On an instrument's right side the painted cover ends at an upright edge, and a separate panel carries on. This part belongs to the cover. It keeps both surfaces level and lets one screw join them.

- Datum: the cover's edge at deck height, on the inner face; y to the rear, z up.
- The cover's wall is flat from y = -15 to 0. The panel starts at y = 0.4; both are 1.5 mm steel.
- The panel stands first. The cover comes back to 12 mm short of its place while 30 mm too high, and drops those 30 mm. It then slides straight back over its last 12 mm.
- An M3 screw passes through the panel at y = 10, z = 92, and needs a thread behind it.
- Nuts 6.3 mm across stand on the panel's inner face at y = 10, z = 137 and 182.
- A 50 mm opening in the panel, centred at y = 32.5, z = 159.5, stays free.
- Room in height: z = 0 to 250.
- 60 a year, indoors.

Two sheets that only meet edge to edge can step in or out, so a strip behind the seam has to back both. I cut it flat by laser from 1.5 mm DC01, the cover's own steel. It is tacked inside the cover and powder coated with it.

The strip is 220 mm long and 12 mm wide, centred on the cover's edge. Half the width is for the tacks. The other half slides in behind the panel and overlaps it by 5.6 mm. It can't reach much further: the panel's nuts begin at y = 6.85, only 0.85 mm beyond the strip. The 50 mm opening starts at y = 7.5 and stays free too.

The screw at y = 10 lies outside the strip, so an ear of 16 x 14 mm reaches back to it, well below the nuts. It is already 4.6 mm behind the panel when the cover drops, and even then its top, at z = 130, is below them. Its 4.2 mm hole takes an M3 clinch nut, and the screw draws panel and cover together.

CAD program (build123d, mm):

```python
"""Front seam strip. Its ear reaches behind the side panel to the M3 screw that joins panel and cover.

The origin is the strip's middle, on the cover's edge and inner face, 127 mm above the brief's datum; x points up, y to the rear and z into the machine.
"""

from build123d import *

RIGHT = (1, 0, 0)
BACK = (0, 1, 0)
UP = (0, 0, 1)
RISES = (Align.CENTER, Align.CENTER, Align.MIN)
CUT = Mode.SUBTRACT
CLINCH = {3: (4.2, 6.3, 1.5), 4: (5.4, 7.9, 2), 6: (8.7, 11, 4)}  # hole, body, height
SHEET = 1.5
KNEE_Z = 282
SEAM_Y = 30
SEAM_STRIP = (220, 12, 2)
PORT_Y = 85
PORT_Z = 165
PORT_PLATE_SCREWS = [(y, z) for y in (-45, 0, 45) for z in (-45, 0, 45)]  # the first also holds the cover, by the ear of its seam strip
DECK_Z = 28
SEAM_Z, SEAM_EAR = (DECK_Z + KNEE_Z) / 2, (16, 14, 2)


def at(point, way=UP, across=None):
    """A place whose z axis points along way and whose x axis points along across."""
    return Location(Plane(point, across or (BACK if abs(tuple(way)[0]) > 0.9 else RIGHT), way))


def boss(points, way, d, length, mode=Mode.ADD):
    with Locations(*[at(p, way) for p in points]):
        Cylinder(d / 2, length, align=RISES, mode=mode)


def drill(points, way, d, depth):
    boss(points, way, d, depth, CUT)


def slab(place, size, thickness, mode=Mode.ADD):
    """A rounded rectangle (width, height, radius), raised along the z axis of place."""
    with BuildSketch(Plane(place)) as outline:
        RectangleRounded(*size)
    extrude(outline.sketch, amount=thickness, mode=mode)


y, z = PORT_PLATE_SCREWS[0]
screw = (PORT_Z + z - SEAM_Z, PORT_Y + y - SEAM_Y, 0)
with BuildPart() as strip:
    slab(Pos(), SEAM_STRIP, SHEET)
    slab(Pos(screw), SEAM_EAR, SHEET)
    drill([screw], UP, CLINCH[3][0], SHEET)

result = strip.part
```
